Each motor has two connectors on top, and each stands on one of these: 6,000 a year. Zero is the motor's top face, on the centre of a 12 mm lead hole.

Below: M3 threads at (±8.5, 0) and (0, 8.5), the last for an earth lead. A 1 mm gasket seals this joint and is to be held at 0.8 mm.

Above: a connector with a 28.6 mm square flange and screws of 2.5 mm at (±11.5, ±11.5). It has its own 1 mm gasket, which its screws squeeze to 0.8 mm. Its 20.6 mm body and solder cups reach 9 mm below the flange. The leads need at least 12 mm of height under the cups for a turn of slack, and must not chafe where they enter.

The connector's seat may be up to 34 mm high, and the neighbouring riser is 39.5 mm away. Splashes occur, and the earth path must be metal.

The part is a square block with a round bore and a floor, so it is milled from 6061-T6 bar in two set-ups, without a tool to pay for. Metal also carries the earth.

It is 30.5 mm square, a little over the connector's flange, and leaves 9 mm to its neighbour. A 24.5 mm bore clears the connector's body and leaves 3 mm walls. The top is at 25.3 mm and the floor at 3.3 mm, which gives 13.8 mm under the solder cups.

The screws go down from inside through the floor, so the outside stays clean and the joint cannot be opened with the connector in place.

A round pad of 22.5 mm rests metal to metal on the motor. The rim round it stands 0.8 mm higher, so the gasket's squeeze is fixed. An 11.9 mm pilot drops into the lead hole and centres the riser. Its 9.5 mm throat takes a grommet for the leads.

The four M2.5 threads are blind, so they cannot leak.

CAD program (CadQuery, mm):

```python
"""Riser."""

import cadquery as cq

EDGE = 0.3
M3_CLEAR = 3.4
M25, M25_CORE = 2.5, 2.05
GASKET_GAP = 0.8
RISER_W, RISER_H, RISER_R, RISER_EDGE = 30.5, 24.5, 1.5, 1
RISER_BORE, RISER_FLOOR, RISER_PAD_D = 24.5, 3.3, 22.5
LEAD_HOLE, RISER_PILOT_L, RISER_THROAT, RISER_PLAY = 12, 1.5, 9.5, 0.1
RISER_SCREW_R = 8.5
RISER_SCREWS = [(-RISER_SCREW_R, 0), (RISER_SCREW_R, 0)]
EARTH_SCREW = (0, RISER_SCREW_R)
RISER_TOP = GASKET_GAP + RISER_H
RISER_TAP_DEPTH, RISER_DRILL_DEPTH = 6.5, 8
SHELL_HOLES = 23


def four(x, y):
    return [(x, y), (-x, y), (-x, -y), (x, -y)]


SHELL_SCREWS = four(SHELL_HOLES / 2, SHELL_HOLES / 2)


def to_axis(profile):
    """Corners as (radius, z), closed to the Z axis and revolved about it."""
    points = [(0, profile[0][1]), *profile, (0, profile[-1][1])]
    return cq.Workplane("XZ").polyline(points).close().revolve(360, (0, 0), (0, 1))


pilot = (LEAD_HOLE - RISER_PLAY) / 2
pad = to_axis([(pilot - EDGE, -RISER_PILOT_L), (pilot, -RISER_PILOT_L + EDGE), (pilot, 0),
               (RISER_PAD_D / 2, 0), (RISER_PAD_D / 2, GASKET_GAP)])
bore = to_axis([(RISER_THROAT / 2, -RISER_PILOT_L), (RISER_THROAT / 2, RISER_FLOOR - EDGE),
                (RISER_THROAT / 2 + EDGE, RISER_FLOOR), (RISER_BORE / 2, RISER_FLOOR),
                (RISER_BORE / 2, RISER_TOP - EDGE), (RISER_BORE / 2 + EDGE, RISER_TOP)])

riser = (
    cq.Workplane("XY", origin=(0, 0, GASKET_GAP))
    .rect(RISER_W, RISER_W)
    .extrude(RISER_H)
    .edges("|Z")
    .fillet(RISER_R)
    .faces(">Z")
    .edges()
    .fillet(RISER_EDGE)
    .union(pad)
    .cut(bore)
)

riser = (
    riser.faces(">Z")
    .workplane(origin=(0, 0, RISER_TOP))
    .pushPoints([*RISER_SCREWS, EARTH_SCREW])
    .hole(M3_CLEAR)
    .pushPoints(SHELL_SCREWS)
    .hole(M25, RISER_TAP_DEPTH)
    .pushPoints(SHELL_SCREWS)
    .hole(M25_CORE, RISER_DRILL_DEPTH)
)

result = riser
```
